One control knob serves volume, tuning and waveband on a living-room radio, so we need 15,000 a year.

It is built on a metal insert, 13 mm in diameter and 17 mm long, which takes the shaft and is closed at its front end. The insert's rear end is flush with the knob's rear end, just clear of the cabinet. An M3 grub screw sits in its side, 5 mm from that end. It must be reached with a straight key from the side when the knob is on. For the waveband the knob must also point to one of two dots on the cabinet, 23 mm from its axis and 30° apart. Seen from the front, the dot for the band in use lies 70° anticlockwise from the grub screw.

A bright flat ring, 36 mm outside, 32.5 mm inside and 1 mm thick, decorates the front face and should stand slightly proud.

Fingers must get a firm hold for slow tuning as well as for a hard twist of 0.3 N m against a stop. Expect dry, warm rooms and greasy hands.

At 15,000 a year a mould pays, and phenolic stays hard and glossy under warm, greasy hands. I compression mould the knob round its insert. On a smooth insert, only the resin's shrinkage would keep the knob from turning or pulling off. So I ask the insert's designer for a diamond knurl of 1 mm pitch, 13 mm across its crests, from 8 to 16 mm from the rear end. Round the grub screw's hole the insert stays smooth, so that the mould's side pin can seal against it.

It is 43 mm across and 21 mm long. A 0.3 N m twist then needs 0.3/0.0215 = 14 N at the rim. Four shallow notches give the fingers a hold. One of them also points to the waveband's dot, so it stands 70° anticlockwise from the grub screw's hole, seen from the front. With a notch in line with that hole, the nearest would stand 20° past the dot, and in the second place only 10° from the wrong dot.

Behind, the knob is hollow: a neck of about 25 mm round the insert, a web and an outer skirt. That keeps the walls between about 3 and 6 mm, or 2.4 mm at the notches, so they cure fairly evenly. The skirt starts 10 mm from the rear end, so a key passes behind it to the grub screw through a 3.4 mm hole in the neck. The twist would load even a neck wall of 3.1 mm to just 0.3 MPa or so, but phenolic also shrinks onto the metal and can crack, and the usual wall round a 13 mm insert is about 5.5 mm. So the neck measures 24.2 mm at its end and 25 mm at the web, for a wall of 5.6 mm or more. It clears the cabinet by 0.3 mm. Its wall, up to 6 mm, is the knob's thickest and sets the curing time.

The ring sits in a seat 0.5 mm deep and stands 0.5 mm proud. Neck, skirt and notches all taper by more than 1°, to leave the mould. The grub screw's hole lies across that way out, so a side pin shapes it, keeps resin out of the insert's thread and is drawn first.

CAD program (CadQuery, mm):

```python
"""Knob."""

import cadquery as cq

CLEAR_3 = 3.4
KNOB_D = 43
KNOB_L = 21
NECK_D = 25
NECK_L = 10
RING_D = 36
RING_T = 1
GRUB_Z = 5
KNOB_WEB = 16
BOSS_D = 13  # across the crests of the insert's knurl
INSERT_L = 17
DOT_ANGLE = 70  # anticlockwise from the grub screw's hole to the waveband's dot


def rounded(*corners):
    """A polygon; a corner's third number is its radius."""
    points = [c[:2] for c in corners]
    sketch = cq.Sketch().polygon(points + points[:1])
    for x, y, r in (c for c in corners if len(c) == 3):
        sketch = sketch.reset().vertices(cq.NearestToPointSelector((x, y, 0))).fillet(r)
    return sketch.reset()


def turned(*corners):
    return cq.Workplane("XZ").placeSketch(rounded(*corners)).revolve(360, (0, 0, 0), (0, 1, 0))


r, neck, seat = KNOB_D / 2, NECK_D / 2, KNOB_L - RING_T / 2
knob = turned((0, 0), (neck - 0.4, 0), (neck, KNOB_WEB), (r - 4.2, KNOB_WEB, 2), (r - 4, NECK_L), (r, NECK_L), (r - 0.3, KNOB_L, 2),
              (RING_D / 2 + 0.2, KNOB_L), (RING_D / 2 + 0.2, seat), (15.8, seat), (15, seat - 1.5), (14, seat - 1.5), (13, KNOB_L, 2), (0, KNOB_L))

# finger notches, the first toward the waveband's dot
notch = cq.Solid.makeCone(2.6, 2.9, KNOB_L - NECK_L)
knob = knob.cut(
    cq.Workplane("XY", origin=(0, 0, NECK_L))
    .polarArray(r + 1, DOT_ANGLE, 360, 4)
    .eachpoint(lambda loc: notch.moved(loc), True)
)

knob = knob.cut(cq.Workplane("XY").circle(BOSS_D / 2).extrude(INSERT_L))
knob = knob.cut(cq.Workplane("YZ").center(0, GRUB_Z).circle(CLEAR_3 / 2).extrude(r))

result = knob
```
